Two of a quadcopter's four rotors turn anticlockwise seen from above, and this part lifts at those corners. Heights are from the motor's seat face, on the rotor axis.

1. Thrust 2.3 N upward at about 11,500 rpm, for about 0.025 N m; 0.04 N m for moments. Unloaded speed 13,300 rpm.
2. Seat face 9.6 mm across. On it stands a driving dog 2.5 mm high: a 6.4 mm square with its corners cut to an 8.4 mm circle.
3. An M5 stud, threaded from 6.5 to 13 mm, takes a right-hand nut with a foot 7.8 mm across.
4. It must not seat on the clockwise motors, whose dog is 7.6 mm across with two flats 5.8 mm apart.
5. The next rotor axis is 177 mm away; keep 15 mm between discs.
6. The motor's bell, 22.6 mm across, ends 2.9 mm below the seat.
7. Outdoors, 0 to 40 °C. 60,000 a year.

Thrust at a fixed speed grows with the fourth power of diameter, so I start there. At 152 mm and a thrust coefficient of 0.1, 11,500 rpm gives 0.1 × 1.2 × 192² × 0.152⁴ = 2.4 N, and 25 mm remains to the next disc. The pitch is 114 mm at three quarters of the radius. Thrust and torque need a test.

Glass-filled nylon, injection moulded, keeps thin blades stiff. The chord peaks near 20 mm at 22 mm radius. Thickness falls from 1.9 mm there to 1.1 mm at the tip, with 0.6 mm edges that still fill. At 13,300 rpm a blade of about 1.5 g pulls with some 100 N, roughly 8 MPa where it leaves the hub.

The hub is 7 mm high, so the nut clamps above the start of the thread and keeps 6 mm of it. Its square pocket has 0.15 mm of play and is 6.55 mm wide, too narrow for the 7.6 mm dog at any angle.

The part in build123d (millimetres):

```python
"""Anticlockwise propeller."""

import math
from build123d import *

BLADE = [(3, -2.6, 5, 2.6, 2.6, 2.6), (8, -3.8, 5.6, 5, 1.9, 2.3), (12, -4.9, 5.9, 8.2, 0.3, 2.1), (16, -5.7, 6, 10.6, -1.1, 2), (22, -6.1, 6, 12, -2.1, 1.9),
         (28, -5.7, 6, 11.2, -1.8, 1.8), (35, -5.1, 6, 9.7, -0.7, 1.6), (43, -4.6, 6, 8.1, 0.7, 1.5), (52, -4.2, 6, 6.5, 2.3, 1.3),
         (62, -3.8, 6.2, 5.1, 3.6, 1.2), (70, -3.5, 6.4, 3.9, 4.5, 1.15), (76, -3.2, 6.5, 3.2, 5, 1.1)]
BLADE_EDGE, BLADE_TIP_CORNER = 0.6, 1.6
HUB_D, HUB_HEIGHT, HUB_WAIST, HUB_BORE = 11.6, 7, 3.8, 5.15
DOG_HEIGHT = 2.5
ANTICLOCKWISE_DOG = (8.4, 6.4, 6.4)


def rod(d, low, high, at=(0, 0)):
    return Solid.make_cylinder(d / 2, high - low, Plane((*at, low)))


def camber(station, rise):
    """Five points across a blade, from the leading edge; rise 1 is its back, -1 its face, 0 midway."""
    r, y0, z0, y1, z1, thick = station
    chord = math.hypot(y1 - y0, z1 - z0)
    steep = chord / (y1 - y0)
    return [Vector(r, y0 + t * (y1 - y0), z0 + t * (z1 - z0) + steep * (0.03 * chord * bow + rise * (BLADE_EDGE + (thick - BLADE_EDGE) * full) / 2))
            for t, bow, full in ((0, 0, 0), (0.15, 0.55, 0.8), (0.4, 1, 1), (0.7, 0.8, 0.65), (1, 0, 0))]


def across(points):
    return Edge.make_spline(points, parameters=[0, 0.15, 0.4, 0.7, 1])


def dog(size, play=0):
    d, length, width = (s + play for s in size)
    with BuildSketch() as plan:
        Circle(d / 2)
        Rectangle(length, width, mode=Mode.INTERSECT)
    return plan.sketch


def propeller_for(dog_size):
    """6 x 4.5 inch, clockwise, the pitch taken at three quarters of the radius; z = 0 is the seat of its hub."""
    sections = []
    for station in BLADE:
        back, face = camber(station, 1), camber(station, -1)
        sections.append(Wire([across(back), Edge.make_line(back[-1], face[-1]), across(face), Edge.make_line(face[0], back[0])]))
    tip = BLADE[-1]
    with BuildPart() as blade:
        add(Solid.make_loft(sections))
        with BuildSketch(Plane.XY.offset(-5)):
            for y in (tip[1], tip[3]):
                with Locations((tip[0], y)):
                    Rectangle(BLADE_TIP_CORNER, BLADE_TIP_CORNER, rotation=45)
        extrude(amount=15, mode=Mode.SUBTRACT)
    with BuildPart() as propeller:
        with BuildSketch(Plane.XZ):
            Polygon((0, 0), (HUB_D / 2 - 0.1, 0), (HUB_D / 2, HUB_WAIST), (HUB_D / 2 - 0.1, HUB_HEIGHT), (0, HUB_HEIGHT), align=None)
        revolve(axis=Axis.Z)
        add([blade.part, blade.part.rotate(Axis.Z, 180)])
        add(rod(HUB_BORE, -1, HUB_HEIGHT + 1), mode=Mode.SUBTRACT)
        extrude(dog(dog_size, 0.15), amount=DOG_HEIGHT + 0.2, mode=Mode.SUBTRACT)
    return propeller.part


with BuildPart() as propeller:
    add(propeller_for(ANTICLOCKWISE_DOG))
    mirror(about=Plane.XZ, mode=Mode.REPLACE)

result = propeller.part
```
